- Spacer on a motorcycle's 19.05 mm front axle, and the fixed journal for a speedometer drive's ring gear.
- Fills 32.44 ± 0.1 mm between wheel bearing and fork leg under 18 kN. Heights run from the bearing's face; its inner ring is 26 mm across.
- Housing, soft cast metal: bore 25 mm from 25.8 to 30.94, then 26.1 mm up to 32.34. It must stay fast against 1.2 N m and take no clamp load.
- Ring gear: bore 25 mm, from 13.56 to 25.15, turning at 740 rpm.
- Retaining ring DIN 471 25 x 1.2, upper face at 12.91, holds the gear stack.
- Rubber seal, 21.6 mm bore as moulded: its heel, 1.9 mm long from 14.35, wants about 3 % stretch. Its lip reaches 18.25 and must flex freely.
- Road water and salt at the ends, grease in the middle.
- 40,000 a year.

The clamp load decides the material. Under the seal's heel the outside drops to 22.3 mm over a 19.15 mm bore, which leaves 103 mm². 18 kN makes 175 MPa there, and C45 yields at about 340.

I turn the sleeve from tube. The journal is 24.95 mm, for 0.05 mm of running play, and is induction hardened and ground. The rest is zinc plated against salt, with the journal masked.

From 25.8 mm up it is knurled to 25.05 mm and grips the housing by interference. A 26 mm head, 1.5 mm thick, meets the fork leg and stands 0.1 mm above the casting.

The seal's groove has two depths: 22.3 mm for 2 mm under the heel, then 22.9 mm as far as 18.8, which frees the lip and holds grease. The retaining ring has a 23.9 x 1.3 mm groove. Both ends of the bore are chamfered 0.3 mm for the axle.

The part in CadQuery (millimetres):

```python
"""Axle sleeve."""

import cadquery as cq

RUN = 0.05
KNURL = 0.05
EDGE = 0.3
LENGTH, SPACER, AXLE_BORE = 32.44, 11.71, 19.15  # between the clamp faces; free sleeve below the retaining ring; for a 3/4 inch axle
HEAD_D, HEAD_Z = 26, LENGTH - 1.5  # the sleeve's steel head is sunk in the boss and takes the clamp load
CEILING_Z = 25.8
JOURNAL_D = 25
RING_T, GROOVE_D, GROOVE_WIDTH = 1.2, 23.9, 1.3  # DIN 471 25 x 1.2
GROOVE_TOP = SPACER + RING_T
GLAND_D, GLAND_Z, GLAND_WIDTH = 22.3, 14.3, 2  # a groove for the heel of the sleeve's seal
LIP_ROOM_D, LIP_ROOM_WIDTH = 22.9, 4.5  # a shallower step leaves its lip free, and holds grease


def groove(root, z0, width):
    """The ring to cut for a groove in the outside of the sleeve."""
    return cq.Workplane("XY", origin=(0, 0, z0)).circle(root).circle(root / 2).extrude(width)


sleeve = (
    cq.Workplane("XY")
    .circle((JOURNAL_D - RUN) / 2)
    .extrude(CEILING_Z)
    .faces(">Z")
    .workplane()
    .circle((JOURNAL_D + KNURL) / 2)  # knurled
    .extrude(HEAD_Z - CEILING_Z)
    .faces(">Z")
    .workplane()
    .circle(HEAD_D / 2)
    .extrude(LENGTH - HEAD_Z)
    .faces(">Z")
    .workplane()
    .hole(AXLE_BORE)
)
sleeve = sleeve.faces("<Z").edges().chamfer(EDGE)
sleeve = sleeve.faces(">Z").edges(cq.selectors.RadiusNthSelector(0)).chamfer(EDGE)

result = (
    sleeve
    .cut(groove(GROOVE_D, GROOVE_TOP - GROOVE_WIDTH, GROOVE_WIDTH))
    .cut(groove(GLAND_D, GLAND_Z, GLAND_WIDTH))
    .cut(groove(LIP_ROOM_D, GLAND_Z, LIP_ROOM_WIDTH))
)
```
